This ring is the distance piece between the output bearing and the fixed toothed ring of a robot joint's gear, and the wall of its grease room. Heights are from the bearing's face.

- Bearing at 0 and toothed ring at 37: both Ø145 outside, and to be held in line with each other.
- Screws: 24 M5 on Ø134 run through all three pieces and clamp them.
- Inside: a thin cup, Ø115, that flexes by some tenths of a millimetre as it works, in grease.
- Outside: the housing's bore, Ø169.
- Load: 1080 Nm of tilt at peak, from the bearing to the toothed ring.
- No grease may leave along the faces or reach the screws.
- 800 a year.

Turned from 7075 tube, this ring weighs about a third of a steel one and centres both neighbours. At each end a lip 2.5 mm long and 2 mm thick reaches over the neighbour's Ø145 rim, which makes it 42 mm long and Ø149 outside.

The bore is Ø118, so the cup has 1.5 mm of grease room all round. That leaves a face 13.5 mm wide for the seals and screws. In each face an O-ring groove, 2.6 wide and 1.5 deep for 2 mm cord, lies at radius 61.5, inside the screws. Grease is therefore stopped before it reaches a screw hole, with 1.4 mm of metal between groove and hole.

Tilt adds 2 × 1080 / (24 × 0.067) = 1.3 kN to the worst screw, so the faces stay shut under ordinary M5 preload.

The part in build123d (millimetres):

```python
"""Large gear case. The bearing's face lies at z = 26, the toothed ring's at z = 63."""

from dataclasses import dataclass
from math import cos, radians, sin
from types import SimpleNamespace
from build123d import *

LEAD = 0.5  # lead-in chamfer
EDGE = 0.3  # broken edge
PITCH = {2: 0.4, 2.5: 0.45, 3: 0.5, 4: 0.7, 5: 0.8, 6: 1, 8: 1.25, 10: 1.5, 12: 1.75}
CLEAR = {2: 2.4, 2.5: 2.9, 3: 3.4, 4: 4.5, 5: 5.5, 6: 6.6, 8: 9, 10: 11, 12: 13}
HEAD = {2: 3.8, 2.5: 4.5, 3: 5.5, 4: 7, 5: 8.5, 6: 10, 8: 13, 10: 16, 12: 18}  # ISO 4762
GLAND_WIDTH, GLAND_DEPTH, GLAND_IN = 1.3, 0.75, 1.25  # O-ring grooves of the grease room and their distance from its wall, times the cord
TUBE_CORD = 1
TRACK_UNDER = 0.1  # the shaft seal's track under the bearing seat, so that the bearing passes it; within the h11 of ISO 6194
LIP = 2.5  # centring lips of gear case and motor carrier
HUB_FLOAT = 0.8  # seat and flats of the motor shaft run on under the brake's hub, so that the brake's springs press its disc on the fixed plate
WAVE_PILOT = 3  # motor shaft in the wave generator
SPRING_T = 1  # wave spring as fitted
CLIP_T = 1.5
CLIP_LAND = 0.08
LOWER_PILLAR, UPPER_PILLAR = 7, 8
ENCODER_T = 3
RING_T = 6
EFFICIENCY = 0.75  # of a strain wave gear


class Size(SimpleNamespace):
    """One size of joint module. Heights z_ count from the edge of the seam ring on the output flange, toward the cap."""

    def __init__(self, **sizes):
        super().__init__(**sizes)
        s = self
        s.r = s.d / 2
        s.inner = s.r - s.wall
        s.rim_r = s.r - s.seam_t
        s.step_r = s.rim_r - s.slide_t
        s.room_r = s.cup_d / 2 + 1.5
        s.gear_seal_r = s.room_r + GLAND_IN * s.cord
        s.hub_seal_r = (s.tube_d + 7 + s.cord) / 2
        s.tube_root_r = s.tube_d / 2 - GLAND_DEPTH * TUBE_CORD
        s.track_d = s.bearing[1] - TRACK_UNDER
        s.z_head = s.land - PITCH[s.port_screws[0]]
        s.z_mouth = s.seam - s.land
        s.z_outer = s.flange_floor + 1
        s.z_cup = s.roller_width
        s.z_gear = s.z_cup + s.cup_length
        s.z_spline = s.z_gear - s.spline_width
        s.z_wave = s.z_gear - 1 - s.wave_width
        s.z_shaft = s.z_gear - 1 - WAVE_PILOT
        s.z_floor = s.z_gear + s.floor
        s.z_track = s.z_floor - s.bearing[3] - SPRING_T / 2
        s.z_stack = s.z_floor - s.trough + 1 + s.end_turns
        s.z_plate = s.z_stack + s.stack + s.end_turns + 1
        s.z_brake = s.z_plate + s.plate
        s.z_rear = s.z_brake - s.bearing[3]
        s.z_hub = s.z_brake + CLIP_T + CLIP_LAND * s.bearing[1]
        s.z_flats = s.z_hub - HUB_FLOAT
        s.z_pillar = s.z_brake + s.brake_height
        s.z_encoder = s.z_pillar + LOWER_PILLAR
        s.z_motor_ring = s.z_encoder - 0.5 - RING_T
        s.z_tube_bearing = s.z_motor_ring + RING_T - s.tube_bearing[3]
        s.z_tube_seal = s.z_tube_bearing + s.tube_bearing[3] / 2
        s.z_output_ring = s.z_encoder + ENCODER_T + 0.5
        s.z_board = s.z_encoder + ENCODER_T + UPPER_PILLAR
        s.pilot_r = s.carrier_d / 2 + 0.5
        s.rated, s.peak = (round(min(limit, torque * s.ratio * EFFICIENCY)) for limit, torque in zip(s.gear_limits, s.torques))
        s.amps = s.torques[0] / s.torque_constant


def radial(r, angle):
    return r * cos(radians(angle)), r * sin(radians(angle)), angle


def sockets(**entries):
    """From J1 on: family, the mouth as (x, y, the way it faces), and the nets from pin 1 on."""
    return {name: SimpleNamespace(ref=f"J{k + 1}", family=family, mouth=mouth, nets=nets.split()) for k, (name, (family, mouth, nets)) in enumerate(entries.items())}


def unit_sockets(r, motor_reader, output_reader, brake):
    return dict(motor_reader=("GH", radial(r, motor_reader), "+3V3 GND SCK1 MISO1 MOSI1 CS1"), output_reader=("GH", radial(r, output_reader), "+3V3 GND SCK2 MISO2 MOSI2 CS2"),
                brake=("GH", radial(r, brake), "SAFE BRAKE"))


MOTOR_LEAD = 180  # opposite the side port
POWER_NETS, CONTROL_NETS = "+48V +48V +48V GND GND GND", "LOGIC_FEED A SAFE_FEED B"
ARM_BOARD = SimpleNamespace(
    name="Arm drive board", d=140, hole=26, liner="Arm board grommet", bore=19, pillar_r=50, tie=(-15, -15), heat_pad=(0, 39, 42, 22),
    sockets=sockets(axis=("Mega-Fit", (5, -49, 180), POWER_NETS), port=("Mega-Fit", (51, -5, 0), POWER_NETS), motor=("Mega-Fit", radial(51, MOTOR_LEAD), "U U V W W U V V - W"),
                    **unit_sockets(68, 205, 250, 305), thermistor=("GH", radial(68, 160), "WINDING - GND"),
                    port_control=("Micro-Fit", (58, 12, 0), CONTROL_NETS), axis_control=("Micro-Fit", (-38, -22, 30), CONTROL_NETS)))
LARGE = Size(
    name="Large", d=180, seat=112, collar=6, seam=10, seam_t=1.5, rim_height=68, rim_slant=20,
    cap_top=112, crown=3, cap_edge=11, cap_wall=2.5, cap_screws=(4, 10, 6, 78), lug_seat=12, lug=10,
    # housing and output flange
    wall=5.5, mouth_d=172, mouth_depth=9, spigot_d=144, spigot=12, flange_floor=6, port_ring=20, port_screws=(6, 20, 18, 80), dowel=6, land=2.5, slide_t=1, cord=2,
    stock=2.5, shelf=16, flare=6, shelf_screws=(6, 25, 12, 68.5), shelf_notch=8, tube_d=30, tube_bore=25,
    # crossed roller bearing and size 45 strain wave gear
    gear_size=45, ratio=160, gear_limits=(819, 1147), gear_d=145, roller_d=110, roller_width=26, roller=8, roller_kn=(31, 45), lip_seal=(120, 4), flange_screws=(8, 25, 12, 43),
    cup_d=115, cup_length=56, boss_d=72, boss=4, clamp=4, cup_screws=(12, 25, 8, 27), spline_width=19, stack_screws=(5, 75, 24, 67),
    wave_width=18, wave_screws=(4, 25, 4, 20.5),
    # motor, brake and encoders
    carrier_d=123, carrier_flange=149, floor=15, stator_d=115, stator_bore=74, stack=36, end_turns=7, trough=0, rotor_bore=56, lead_slot=20,
    bearing=("6810", 50, 65, 7), tube_bearing=("6706", 30, 37, 4), seal=5, seal_d=62, plate=11, hub_d=48, hub_flats=45, ring_bore=44, ring_d=54,
    brake_d=110, brake_height=20, brake_screws=(4, 20, 3, 50), board=ARM_BOARD,
    torques=(6, 9), torque_constant=0.14, brake="9.5 Nm 14 W", leads=dict(motor=85, thermistor=80, brake=46, motor_reader=60, output_reader=55),
    grams=dict(roller=(1480, 840), cup=270, spline=800, wave=1020, stator=1520, rotor=480, brake=(930, 130), ring=35))


class Round(float):
    """A corner's radius in a profile; a plain number there is a chamfer."""


@dataclass
class Holes:
    """Like holes. Each place has its z pointing out of the metal."""
    places: list
    d: float
    depth: float
    kind: str = "drill"  # or tap, ream
    through: bool = False
    counterbore: tuple = None  # diameter, depth
    countersink: float = 0
    pitch: float = 0

    def __post_init__(self):
        self.pitch = self.pitch or (PITCH[self.d] if self.kind == "tap" else 0)
        self.core = round(self.d - (0.2 if self.kind == "ream" else self.pitch), 2)
        self.core_depth = self.depth + (0 if self.through else {"drill": 0, "ream": 1, "tap": 2 * self.pitch}[self.kind])


FLIP = Rot(180, 0, 0)


def circle_of(count, r, z, start=0, down=False):
    return [Rot(0, 0, start + 360 * k / count) * Pos(r, 0, z) * (FLIP if down else Location()) for k in range(count)]


def bolt_circle(screws, z, down=False):
    count, r = screws[2:]
    return circle_of(count, r, z, 180 / count, down)


def passing(places, thread, depth, sunk=0):
    return Holes(places, CLEAR[thread], depth, through=True, counterbore=(HEAD[thread] + 0.5, sunk) if sunk else None)


def section(points):
    """Half section of a round piece from corners (r, z), (r, z, chamfer) or (r, z, Round(radius))."""
    with BuildSketch(Plane.XZ) as sketch:
        with BuildLine():
            Polyline(*[p[:2] for p in points], close=True)
        make_face()
        for r, z, size in (p for p in points if len(p) == 3):
            (fillet if isinstance(size, Round) else chamfer)(sketch.vertices().sort_by_distance((r, z, 0))[0], float(size))
    return sketch.sketch


def turned(points, *patterns):
    """A revolved profile with its holes."""
    with BuildPart() as piece:
        revolve(section(points), Axis.Z)
        drill(*patterns)
    return piece.part


def ring(bore, outside, z0, z1):
    return turned([(bore / 2, z0), (outside / 2, z0), (outside / 2, z1), (bore / 2, z1)])


def drill(*patterns):
    """Cuts the holes into the piece that is being built."""
    for h in patterns:
        mouth = [(h.d / 2, 0.2)]
        if h.counterbore:
            mouth = [(h.counterbore[0] / 2, 0.2), (h.counterbore[0] / 2, -h.counterbore[1]), (h.d / 2, -h.counterbore[1])]
        if h.countersink:
            mouth = [(h.countersink / 2 + 0.2, 0.2), (h.d / 2, (h.d - h.countersink) / 2)]
        core = [(h.core / 2, -h.depth), (h.core / 2, -h.core_depth)] if h.core_depth > h.depth else []
        hole = turned([(0, 0.2), *mouth, (h.d / 2, -h.depth), *core, (0, -h.core_depth)])
        add([place * hole for place in h.places], mode=Mode.SUBTRACT)


def gland(s, r, z):
    """Cuts an O-ring's groove into the face at z, whichever way that looks."""
    add(ring(2 * r - GLAND_WIDTH * s.cord, 2 * r + GLAND_WIDTH * s.cord, z - GLAND_DEPTH * s.cord, z + GLAND_DEPTH * s.cord), mode=Mode.SUBTRACT)


def gear_case_profile(s):
    bore_r, seat_r, r = s.room_r, s.gear_d / 2, min(s.gear_d / 2 + 3, s.carrier_flange / 2)
    return [(bore_r, s.z_cup), (seat_r, s.z_cup), (seat_r, s.z_cup - LIP, LEAD), (r, s.z_cup - LIP, EDGE), (r, s.z_spline + LIP, EDGE), (seat_r, s.z_spline + LIP, LEAD),
            (seat_r, s.z_spline), (bore_r, s.z_spline)]


def gear_case_holes(s):
    return [passing(bolt_circle(s.stack_screws, s.z_spline), s.stack_screws[0], s.z_spline - s.z_cup)]


s = LARGE

with BuildPart() as case:
    revolve(section(gear_case_profile(s)), Axis.Z)
    for z in (s.z_cup, s.z_spline):
        gland(s, s.gear_seal_r, z)
    drill(*gear_case_holes(s))

result = case.part
```
